Design the housing of a floor dock for a round robot, 125 mm wide, that backs in to charge. Datum: floor under the parking tray's centre, y to the rear.

The robot parks with its centre at y -20. Its wheels, 32 mm across, carry 2.5 N together at x ±40.8, y -6. A 14 mm caster roller must climb aboard.

Two spring pins at x ±14, z 13 push it forward with 0.6 N each. Their knurled barrels, 4 x 10 mm, start at y 32.3 and have a flange behind. The robot may arrive 10 mm off centre.

A board, 30 wide, 52 high and 1.6 thick, with its top corners cut out 1.6 wide and 2.5 high, stands at y 85 from z 4. It beams forward at z 47; a USB-C plug, 12.4 x 6.5, enters from behind at z 28. A lid closes the rear from below, with screws at (±48, 41) and (±25, 84), z 4.6. Two stick-on feet, 8 mm across and 1 mm thick, go under the tray at (±40, -46). Stay within 170 x 200 x 70 mm.

The robot has to find its place by shape alone, so tray, guides, pin mount and tower are one ABS moulding, hollow under guides, bank and tower, with 2 mm walls there.

The tray is 150 mm across. Its edge is only 1.4 mm above the floor and slopes up to 3 mm, which a 14 mm roller can climb. Guides up to 35 mm high, with slanted lead-ins, leave the robot about 7 mm on either side, inside the 10 mm allowed.

The pins push with 1.2 N, so each wheel rests behind a chock 2.8 mm high. Together they hold 2.5 x 9.0 / 13.2 = 1.7 N.

A bank about 18 mm high carries the barrels in 3.96 mm bores, a press fit for the knurl. The tower is 59 mm high, with a window opening in front for the beams and a 13 x 7 mm opening for the plug. Two notched ribs under its roof hold the board upright until the lid is on.

The part in CadQuery (millimetres):

```python
"""Dock body."""

import math
import cadquery as cq

WALL = 2.0
DRAFT = 0.7
CORNER_R = 0.8
TIGHT_R = 0.5
PILOT_D = 1.6
BOSS_D = 4.4
EGG_R = 62.5
AXLE_Y = 14.0
WHEEL_R = 16.0
GEARBOX_X = 34.0
HUB_X = GEARBOX_X + 3.3
TYRE_W = 7.0
TYRE_X = HUB_X + TYRE_W / 2
PAD_PITCH = 28.0
PAD_T = 0.5
PAD_Y = 50.0
PADS = (PAD_PITCH / 2, -PAD_PITCH / 2)
BOARD_T = 1.6
PARKED_Y = -20.0  # the robot's centre as it charges: there the guides leave it 7 to either side
DOCK_R, TRAY_Z, BANK_Z, BANK_Y = 75.0, 3.0, 18.0, (27.0, 43.0)
SOLE_Z, STEP_Z, APRON = 0.4, 1.4, 18.0  # the tray's underside, the edge that the caster climbs, and the slope behind it
FOOT_D, FOOT_T = 8.0, 1.0
RIM_Z = 10.0  # the guides' backs fall to this
BEACON_R, BEACON_Z, SKIRT_R = 26.0, 59.0, 35.0
BEACON_Y = PARKED_Y + EGG_R + 2.5 + BEACON_R
BEACON_WINDOW = (35.0, 55.5, 8.0)  # sill, head, and its ends before the tower's axis
GUIDE_R, GUIDE_Y, GUIDE_Z, GUIDE_LEAD = 63.0, (4.0, 27.0), (33.0, 35.0), (5.0, 35)  # lead-in: length and angle
CONTACT_Z = 13.0
CONTACT_D = 4.0
CONTACT_L = 10.0
CONTACT_TRAVEL = 3.0
CONTACT_Y = PARKED_Y + PAD_Y + PAD_T - CONTACT_TRAVEL / 2  # the free tip: the parked robot presses it half way in
BARREL_Y = CONTACT_Y + CONTACT_TRAVEL + 0.3
CHOCK_W, CHOCK_L, CHOCK_H = 28.0, 18.0, 2.8  # the wheels rest behind them, where the robot's weight holds 1.7 N against the contacts' 1.2
CHOCK_Y = PARKED_Y + AXLE_Y - math.sqrt(WHEEL_R ** 2 - (WHEEL_R - CHOCK_H) ** 2)
CHOCK_CORE_Z = TRAY_Z - 0.6  # the chocks are cored from below
COVER_SEAT = 4.6
COVER_SCREWS = [(side * x, y) for x, y in ((48, 41), (25, BEACON_Y + 13)) for side in (1, -1)]
DOCK_FEET = [(side * x, y) for x, y in ((40, -46), (36, 52)) for side in (1, -1)]
BEACON_BOARD, BEACON_BOARD_Y, BEACON_BOARD_Z = (-15.0, 0.0, 15.0, 52.0), BEACON_Y + 14.5, 4.0
BOARD_SHOULDER = (1.6, 2.5)
BOARD_GRIP = 8.0
USB_AT = (0, 24)


def turned(*points):
    """A body of revolution about z, through (radius, z) corners."""
    return cq.Workplane("XZ").polyline(points).close().revolve(360, (0, 0, 0), (0, 1, 0))


def peg(at, d, root, tip, draft=DRAFT):
    """A round boss or core pin along z: d across at its tip, and wider toward its root."""
    wide = d / 2 + abs(tip - root) * math.tan(math.radians(draft))
    return turned((0, root), (wide, root), (d / 2, tip), (0, tip)).translate((at[0], at[1], 0))


def pad(at, w, l, root, tip, r=0.0, draft=DRAFT):
    """A rib or pocket along z: w by l with corners r at its tip, and wider toward its root."""
    more = abs(tip - root) * math.tan(math.radians(draft))
    outlines = []
    for z, grow in ((root, more), (tip, 0)):
        outline = cq.Sketch().rect(w + 2 * grow, l + 2 * grow)
        if r:
            outline = outline.vertices().fillet(r + grow).reset()
        outlines.append(outline.moved(cq.Location(cq.Vector(at[0], at[1], z))))
    return cq.Workplane("XY").placeSketch(*outlines).loft(ruled=True)


def pin(at, d, z0, z1):
    """A plain pin hole along z."""
    return peg(at, d, z0, z1, 0)


def pilot(at, mouth, floor):
    """The cored hole in which a screw forms its thread."""
    return peg(at, PILOT_D - abs(floor - mouth) * 2 * math.tan(math.radians(0.55)), mouth, floor, 0.55)


def corners(body, hollow, least):
    """The edges at which two faces meet at more than least degrees: in a hollow or in a ridge."""
    solid = body.solids().val()
    found = []
    for edge in solid.Edges():
        faces = edge.ancestors(solid, "Face").Faces()
        if len(faces) != 2:
            continue
        middle = edge.positionAt(0.5)
        first, second = [face.normalAt(middle) for face in faces]
        if math.degrees(first.getAngle(second)) > least:
            # a step square to the bisector stays in the material only at a hollow
            if solid.isInside(middle + (first - second) * 0.05) == hollow:
                found.append(edge)
    return found


def inside_corners(body, least=20):
    return corners(body, True, least)


def ridges(body, least=20):
    return corners(body, False, least)


def both_sides(body):
    return body.mirror("YZ", union=True)


def beacon_tower(inset=0.0):
    """The tower with its flared foot and rounded top."""
    r, top, skirt = BEACON_R - inset, BEACON_Z - inset, SKIRT_R - inset
    foot, waist, shoulder = (skirt, RIM_Z + 4 - inset), (r + 0.6, BANK_Z + 8 - inset / 2), (r, BEACON_Z - 3.2)
    return (
        cq.Workplane("XZ")
        .polyline([(0, top), (0, -inset), (skirt + 0.4, -inset), foot])
        .spline([waist], tangents=[(-1, 0.5), (-0.02, 1)], includeCurrent=True)
        .lineTo(*shoulder)
        .spline([(BEACON_R - 4, top)], tangents=[(-0.02, 1), (-1, 0)], includeCurrent=True)
        .close()
        .revolve(360, (0, 0, 0), (0, 1, 0))
        .rotate((0, 0, 0), (0, 0, 1), 60)
        .translate((0, BEACON_Y, 0))
    )


def dock_rim(inset):
    return peg((0, 0), 2 * (DOCK_R - 3 - inset), -5, BEACON_Z - 15, 3)


def dock_guides(inset):
    """The two guides, before the rim trims them."""
    low = -inset
    front, back = GUIDE_Y[0] + inset, GUIDE_Y[1] - inset
    nose, crown = GUIDE_Z[0] - inset, GUIDE_Z[1] - inset
    heel, toe = (back + 0.4, RIM_Z + 9), (back + 7, RIM_Z - inset)
    guides = (
        cq.Workplane("YZ")
        .polyline([
            toe, (toe[0], low), (front, low), (front + 0.9, nose - 1),
            (front + 2, nose), (back - 1.5, crown), (back, crown - 1.5), heel,
        ])
        .spline([toe], tangents=[(0.03, -1), (1, -0.25)], includeCurrent=True)
        .close()
        .extrude(DOCK_R + 2, both=True)
    )
    r = GUIDE_R + inset
    knee, sole = (r - 0.6, TRAY_Z + 8), (r - 5 + 2 * inset, TRAY_Z - 0.3 - inset)
    berth = (
        cq.Workplane("XZ")
        .polyline([knee, (r + 0.2, BEACON_Z), (0, BEACON_Z), (0, -5), (sole[0], -5), sole])
        .spline([knee], tangents=[(1, 0.25 + inset), (0.02, 1)], includeCurrent=True)
        .close()
        .revolve(360, (0, 0, 0), (0, 1, 0))
    )
    start = GUIDE_Y[0] + GUIDE_LEAD[0]
    lead_in = (
        pad((-5, 0), 10 + 2 * inset, 30, BEACON_Z, -6)
        .rotate((0, 0, 0), (0, 0, 1), GUIDE_LEAD[1])
        .translate((math.sqrt((GUIDE_R - 0.6) ** 2 - start ** 2), start, 0))
    )
    return guides.cut(berth).cut(both_sides(lead_in))


def dock_bank(inset):
    """The domed bank behind the tray, before the rim trims it."""
    low, bank = -inset, BANK_Z - inset
    crest, edge = (0, bank + 0.6), (DOCK_R + 10, RIM_Z - 3 - inset)
    drop = crest[1] - edge[1]
    dome_r, half = (edge[0] ** 2 + drop ** 2) / (2 * drop), math.atan2(drop, edge[0])
    dome = (
        cq.Workplane("XZ")
        .moveTo(*crest)
        .threePointArc((dome_r * math.sin(half), crest[1] - dome_r * (1 - math.cos(half))), edge)
        .lineTo(edge[0], -5)
        .lineTo(0, -5)
        .close()
        .revolve(360, (0, 0, 0), (0, 1, 0))
        .rotate((0, 0, 0), (0, 0, 1), -90)
        .translate((0, BANK_Y[1], 0))
    )
    start, end = (BANK_Y[0] + inset * 2.5, TRAY_Z - 0.2), (BANK_Y[1] + inset / 2, bank)
    return (
        cq.Workplane("YZ")
        .moveTo(*start)
        .spline([end], tangents=[(1, 0.25 + inset * 0.4), (1, 0)], includeCurrent=True)
        .lineTo(DOCK_R + 2, bank)
        .lineTo(DOCK_R + 2, low)
        .lineTo(start[0] - 0.1, low)
        .close()
        .extrude(DOCK_R + 2, both=True)
        .intersect(dome)
    )


def dock_form(inset=0.0):
    """Bank, guides and tower of the dock as one solid, moved in from the skin by inset."""
    return dock_bank(inset).union(dock_guides(inset)).intersect(dock_rim(inset)).union(beacon_tower(inset))


def dock_room():
    """The room under bank, guides and tower; its corners are rounded with half the wall."""
    guides = dock_guides(WALL).intersect(dock_rim(WALL)).solids().vals()
    forms = [
        (dock_bank(WALL).intersect(dock_rim(WALL)), 60),
        *[(cq.Workplane(obj=guide), 20) for guide in guides],
        (beacon_tower(WALL), 20),
    ]
    rooms = []
    for form, least in forms:
        edges = [edge for edge in ridges(form, least) if edge.positionAt(0.5).z > -1]
        rooms.append(form.newObject(edges).fillet(WALL / 2))
    return rooms


def beacon_seat():
    sill, head, ends = BEACON_WINDOW
    return (
        pad((0, (sill + head) / 2), 2 * BEACON_R + 4, head - sill - 1, BEACON_R + 2, ends, 0, 1.5)
        .rotate((0, 0, 0), (1, 0, 0), 90)
        .translate((0, BEACON_Y, 0))
    )


def tray_pockets():
    """Under the tray: the seats of the front feet, and the chocks' cores."""
    seats = [peg(at, FOOT_D + 0.6, 0, FOOT_T) for at in DOCK_FEET if at[1] < 0]
    return seats + [both_sides(pad((TYRE_X, CHOCK_Y - 4), CHOCK_W - 7, 9, 0, CHOCK_CORE_Z, 1))]


def board_fork():
    """The left one of the two notched ribs that hold the dock's board upright until the cover is on."""
    middle, floor = BEACON_BOARD_Y - BOARD_T / 2, BEACON_BOARD_Z + BEACON_BOARD[3] - BOARD_SHOULDER[1] + 0.2
    rib = pad((BEACON_BOARD[2] - BOARD_SHOULDER[0] + 0.8, middle + 2), 1.1, 14, BEACON_Z, floor - BOARD_GRIP, 0, 0.5)
    return rib.cut(pad((0, middle), 2 * BEACON_R, BOARD_T + 0.1, floor - BOARD_GRIP - 1, floor, 0, 0.5))


def usb_opening():
    """Room for a USB-C plug's moulding, 12.35 x 6.5."""
    return (
        pad(USB_AT, 13, 7, -20, -7, 2.5, 1.5)
        .rotate((0, 0, 0), (1, 0, 0), 90)
        .translate((0, BEACON_BOARD_Y, BEACON_BOARD_Z))
    )


roof, shoulder = BANK_Z - WALL / 2, BARREL_Y + CONTACT_L
inside = both_sides(board_fork())
for x in PADS:
    inside = inside.union(pad((x, shoulder - 5), CONTACT_D + 3.4, 9.8, roof + 4, CONTACT_Z - CONTACT_D / 2 - 1.6))
for at in COVER_SCREWS:
    inside = inside.union(peg(at, BOSS_D, roof + 7, COVER_SEAT))
inside = inside.intersect(dock_form(WALL / 2))

chock = (
    cq.Workplane("YZ", origin=(TYRE_X, CHOCK_Y, TRAY_Z))
    .polyline([(-CHOCK_L, -1), (CHOCK_H + 1, -1), (0, CHOCK_H), (-CHOCK_L, 0)])
    .close()
    .extrude(CHOCK_W, both=True)
    .intersect(pad((TYRE_X, CHOCK_Y), CHOCK_W - 4, 2 * CHOCK_L, TRAY_Z - 1, TRAY_Z + CHOCK_H + 0.1, 0, 35))
)

tray = turned((0, SOLE_Z), (DOCK_R, SOLE_Z), (DOCK_R - 0.1, STEP_Z), (DOCK_R - APRON, TRAY_Z), (0, TRAY_Z))
below = cq.Workplane("XY", origin=(0, 0, SOLE_Z - 5)).box(4 * DOCK_R, 4 * DOCK_R, 10)
body = dock_form().union(tray).cut(below).union(both_sides(chock))
for pocket in tray_pockets():
    body = body.cut(pocket)
body = (
    body.edges()
    .filter(lambda e: abs(e.Center().z - CHOCK_CORE_Z) < 0.01 and CHOCK_Y - CHOCK_L / 2 < e.Center().y < CHOCK_Y + 1)
    .fillet(CORNER_R)
)
for room in dock_room():
    body = body.cut(room)
body = body.union(inside)

roots = []
for edge in inside_corners(body):
    middle = edge.positionAt(0.5)
    on_rib = cq.Vertex.makeVertex(*middle.toTuple()).distance(inside.val()) < 0.01
    if on_rib and edge.Length() > 2 and abs(middle.y - shoulder) >= 0.5:  # the contacts' flanges need their seats flat
        roots.append(edge)
body = body.newObject(roots).fillet(TIGHT_R)

for at, deep in zip(COVER_SCREWS, (7, 7, 9.5, 9.5)):
    body = body.cut(pilot(at, COVER_SEAT, COVER_SEAT + deep))
for x in PADS:
    hole = pin((x, CONTACT_Z), CONTACT_D - 0.04, -shoulder - 1, -BANK_Y[0])
    body = body.cut(hole.rotate((0, 0, 0), (1, 0, 0), 90))
body = body.cut(beacon_seat()).cut(usb_opening())

result = body
```
